The corner of a vehicle's nose gets a coloured rubbing trim over its sheet cover: 24 a year, plus as many mirrored.

Datum: x from the vehicle's middle towards this corner, y backwards from the end face, z from the floor. Finished outline: end face from x = 283 to 716, 45 degrees to (800, 84), side to y = 169, then 45 degrees inwards for 59. The cover lies 2 inside it.

The trim protects the top edge, up to z = 444, and the upright edge beside a control recess at x = 283, from z = 140 up. There, M6 screws pass through to a post at x = 303, z = 165 and 425.

A light diffuser, 15 high, centred at z = 421, runs flush from x = 463 round to 11 past the last corner. Below z = 330, keep free from x = 327 outwards: a recess and a stop button are there.

Flush with the outline and 2 mm over the cover means 2 mm sheet: DC01, laser cut, folded at three corners and powder coated. It is bonded to the cover and held by the two screws.

The shape is an L. A band 54 high runs along the top, and a leg 42 wide goes down beside the control recess to z = 140, with both 6.6 screw holes. The leg ends at x = 325, clear of the recess.

The light's slot is 16 high, 1 more than the diffuser, and crosses all three bends. It leaves 15 mm of sheet above and 23 below. From the slot's end a 1 mm slit runs out to the sheet's end, so the strips above and below are both free there and fold alike.

The piece is too limp to tumble, so its edges are broken by hand while it is flat.

CAD program (CadQuery, mm):

```python
"""Left corner trim. The origin is on the floor at the vehicle's middle: the brief's x is -x here, and its y is 1600 - y."""

import cadquery as cq

END, SIDE, HEIGHT = 1600, 800, 450
WAIST = 705  # half width between the noses, so that the corner scanners see along the sides
NOSE_BACK = 1386
OUTER_CHAMFER, INNER_CHAMFER, CORNER_R = 84, 45, 8
SKIN = 2
DECK_T = 6
EDGE_BREAK = 0.3  # on cut edges that a hand meets, brushed by hand before coating
TOP = HEIGHT - DECK_T
BAND_H = 54
SLOT_TOP = 140  # the scan slot lies between the bumper and this height
BAY_X = 283
LEG_W = 42
LIGHT_X, LIGHT_Z, LIGHT_H, LIGHT_WRAP, LIGHT_SLIT = 462, 421, 16, 12, 1
COVER_SCREW_Z = (165, 425)
CLEAR = {3: 3.4, 4: 4.5, 5: 5.5, 6: 6.6, 8: 9, 10: 11, 12: 13.5, 16: 17.5}  # ISO 273 clearance holes
TUBE = 40
POST_X = BAY_X + TUBE / 2


def toward(a, b, distance):
    p = cq.Vector(a) + (cq.Vector(b) - cq.Vector(a)).normalized() * distance
    return p.x, p.y


def inset(line, by):
    """An open line moved to its left."""
    points = [cq.Vector(p) for p in line]
    left = [cq.Vector(0, 0, 1).cross(b - a).normalized() for a, b in zip(points, points[1:])]
    moved = [p + (m + n) * (by / (1 + m.dot(n))) for p, m, n in zip(points, left[:1] + left, left + left[-1:])]
    return [(p.x, p.y) for p in moved]


def folded(line, t, r, height):
    """A sheet whose outside follows the line, with inside radius r."""
    inner = inset(line, t)
    sheet = cq.Workplane("XY").polyline([*line, *reversed(inner)]).close().extrude(height)
    for points, radius in ((line, r + t), (inner, r)):
        for x, y in points[1:-1]:
            sheet = sheet.edges(cq.selectors.NearestToPointSelector((x, y, height / 2))).fillet(radius)
    return sheet


def is_cut_edge(edge):
    """Whether an edge runs round a side of the folded sheet, rather than through its thickness, along a bend or round a hole."""
    rise = edge.BoundingBox().zlen
    if rise < SKIN:
        return edge.Length() > 2 * SKIN
    center = edge.Center()
    return edge.geomType() == "LINE" and (center.x < LIGHT_X + 1 or center.y < CORNER[2][1] - 5)


CORNER = [(WAIST, NOSE_BACK), (SIDE - INNER_CHAMFER, NOSE_BACK), (SIDE, NOSE_BACK + INNER_CHAMFER), (SIDE, END - OUTER_CHAMFER), (SIDE - OUTER_CHAMFER, END)]
TRIM_LINE = [toward(CORNER[1], CORNER[2], 5), *CORNER[2:], (BAY_X, END)]
LIGHT_LINE = [toward(CORNER[2], CORNER[1], LIGHT_WRAP), *CORNER[2:], (LIGHT_X, END)]

trim = folded(TRIM_LINE, SKIN, CORNER_R - SKIN, TOP - SLOT_TOP).translate((0, 0, SLOT_TOP))
trim = trim.cut(
    cq.Workplane("XY", origin=(BAY_X + LEG_W, END, TOP - BAND_H - HEIGHT))
    .box(SIDE, END, HEIGHT, centered=(False, True, False))
)
trim = trim.cut(
    cq.Workplane("XY", origin=(0, 0, LIGHT_Z))
    .polyline([*inset(LIGHT_LINE, -SKIN), *reversed(inset(LIGHT_LINE, 4 * SKIN))])
    .close()
    .extrude(LIGHT_H / 2, both=True)
)
# a slit from the slot to the end lets the strips above and below it fold alike
trim = trim.cut(
    cq.Workplane("XY", origin=(0, CORNER[2][1] - INNER_CHAMFER, LIGHT_Z))
    .box(2 * END, 2 * INNER_CHAMFER, LIGHT_SLIT)
)
trim = trim.cut(
    cq.Workplane("XZ", origin=(0, END, 0))
    .pushPoints([(POST_X, z) for z in COVER_SCREW_Z])
    .circle(CLEAR[6] / 2)
    .extrude(3 * SKIN)
)
trim = trim.edges().filter(is_cut_edge).chamfer(EDGE_BREAK)

result = trim.mirror("YZ")
```
